The control cabinet of a robot, 400 mm wide, needs a door over a front opening 423 mm high, which is opened by hand for service; filtered fans blow air out through floor slots and the door's gaps, so it is planned without a seal. From the middle of the door's front, two hinges sit on the right-hand side face at 150 mm up and down, each with two M4 screws 30 mm apart and 11.75 mm behind the front, with leaves that reach to 3.75 mm from it; a lock with a 19.6 × 59.6 mm body and screws 76 mm apart sits 130 mm to the left and 9 mm down. The cabinet's side walls begin 23.5 mm behind the front, an M6 earth stud is required, and 200 are made a year.

A shallow tray of 1.5 mm DC01 is stiff enough for a door of this size, because its four bent edges do the work. The front is 400 × 420 mm, which leaves 1.5 mm above and below in the opening.

The side edges are 22 mm deep. That gives the hinge leaves a flat face to sit on and leaves 1.5 mm to the cabinet's walls. The top and bottom edges only stiffen, so 16 mm is enough. All four stop 3.5 mm short of the corners, so they bend without tearing or meeting.

Thin sheet holds no useful thread. The hinge holes are therefore 5.4 mm, for pressed-in M4 nuts. The lock drops into a 20 × 60 mm window, and a 6 mm hole in the right-hand edge takes the earth stud. Everything is laser cut flat, then bent and powder coated, with bare metal left round the stud.

The part in build123d (millimetres):

```python
"""Door. The origin is the cabinet's middle, 150 behind the middle of the door's front; x points right, y to the back and z up."""

from functools import cache
from itertools import product as grid
from build123d import *

BEAM_X = (-352, 2048)
END_PLATE_T = 8
SHEET = 1.5
SHEET_R = 1.5
CABINET_W = 400
CABINET_D = 300
CABINET_Y = -100
CABINET_Z = 947
DOOR_H = 420
DOOR_D = 22
DOOR_GAP = 1.5
HINGE_Z = 150
LOCK = (-130, -9)
CLEAR = {3: 3.4, 4: 4.5, 5: 5.5, 6: 6.6, 8: 9, 10: 11, 12: 13.5, 16: 17.5}
CLINCH = {4: (5.4, 7.9, 2), 5: (6.4, 8.7, 2)}  # hole, body, height
UP = Rot(0, 0, 0)
DOWN = Rot(180, 0, 0)
FRONT = Rot(90, 0, 0)
RIGHT = Rot(0, 90, 0)
CUT = Mode.SUBTRACT
TOP = (Align.CENTER, Align.CENTER, Align.MAX)


def pm(v, about=0):
    return about - v, about + v


def seats(way, x, y, z):
    """Places whose z axis looks along way, at every combination of the given x, y and z."""
    return [Pos(*p) * way for p in grid(*(v if isinstance(v, (tuple, list)) else [v] for v in (x, y, z)))]


def on(frames, places):
    return [f * p for f in (frames if isinstance(frames, list) else [frames]) for p in places]


def into(frame, places):
    return on(frame.inverse(), places)


def deeper(places, depth):
    return [p * Pos(0, 0, -depth) for p in places]


def rounded(*corners):
    """A polygon; a corner's third number is its radius."""
    points = [(*c[:2], 0) for c in corners]
    turn = sum(a[0] * b[1] - a[1] * b[0] for a, b in zip(points, points[1:] + points[:1]))
    face = Face(Wire.make_polygon(points if turn > 0 else points[::-1]))
    for c in corners:
        if len(c) > 2 and c[2]:
            face = face.fillet_2d(c[2], [face.vertices().sort_by_distance((*c[:2], 0))[0]])
    return face


def panel(x, y, r=0):
    return rounded((x[0], y[0], r), (x[1], y[0], r), (x[1], y[1], r), (x[0], y[1], r))


def strip(t, *path):
    """The section of a bent sheet: path is one face, the metal lies on its left, and a corner's third number is the inside radius."""
    points = [Vector(*p[:2]) for p in path]
    ways = [(b - a).normalized() for a, b in zip(points, points[1:])]
    near, far = [], []
    for k, p in enumerate(points):
        a, b = ways[max(k - 1, 0)], ways[min(k, len(ways) - 1)]
        q = p + Vector(-a.Y - b.Y, a.X + b.X) * (t / (1 + a.dot(b)))
        r, left = path[k][2] if len(path[k]) > 2 else 0, a.cross(b).Z > 0
        near.append((p.X, p.Y, r and r + t * left))
        far.append((q.X, q.Y, r and r + t * (not left)))
    return rounded(*near, *far[::-1])


def pull(face, plane, span, mode=Mode.ADD):
    """Extrudes a section that is drawn on a plane from span[0] to span[1] along the plane's normal."""
    extrude(plane.offset(span[0]) * face, span[1] - span[0], dir=plane.z_dir, mode=mode)


def holes(places, d, depth, grip=0):
    with Locations(*deeper(places, grip)):
        Cylinder(d / 2, depth, align=TOP, mode=CUT)


def side(y):
    """The plane that looks toward the viewer at y; its coordinates are x and z."""
    return Plane.XZ.offset(-y)


def end(x):
    """The plane that looks to the right at x; its coordinates are y and z."""
    return Plane.YZ.offset(x)


CABINET = Pos(BEAM_X[0] - END_PLATE_T - CABINET_W / 2, CABINET_Y, CABINET_Z)
HINGES = on(CABINET, seats(RIGHT, CABINET_W / 2, DOOR_D + DOOR_GAP / 2 - CABINET_D / 2, pm(HINGE_Z)))
DOOR_LOCK = CABINET * Pos(LOCK[0], -CABINET_D / 2, LOCK[1]) * FRONT
DOOR_STUD = CABINET * Pos(CABINET_W / 2, 13 - CABINET_D / 2, -60) * RIGHT
HINGE_SEATS = [seats(UP, pm(15), y, 5) for y in (-11, 13)]
LOCK_SEATS = seats(DOWN, 0, pm(38), -SHEET)


@cache
def make_door():
    w, h, y, relief = CABINET_W / 2, DOOR_H / 2, -CABINET_D / 2, SHEET + SHEET_R + 0.5
    with BuildPart() as p:
        pull(strip(SHEET, (-w, y + DOOR_D), (-w, y, SHEET_R), (w, y, SHEET_R), (w, y + DOOR_D)), Plane.XY, pm(h - relief))
        pull(strip(SHEET, (y + DOOR_D - 6, h), (y, h, SHEET_R), (y, -h, SHEET_R), (y + DOOR_D - 6, -h)), end(0), pm(w - relief))
        pull(panel(pm(10, LOCK[0]), pm(30, LOCK[1]), 3), side(y), (-SHEET, 0), CUT)
        holes(into(CABINET, on(DOOR_LOCK, LOCK_SEATS)), CLEAR[4], SHEET)
        holes(into(CABINET, on(HINGES, HINGE_SEATS[0])), CLINCH[4][0], SHEET, 5)
        holes(into(CABINET, [DOOR_STUD]), 6, SHEET)
    return p.part


result = make_door()
```
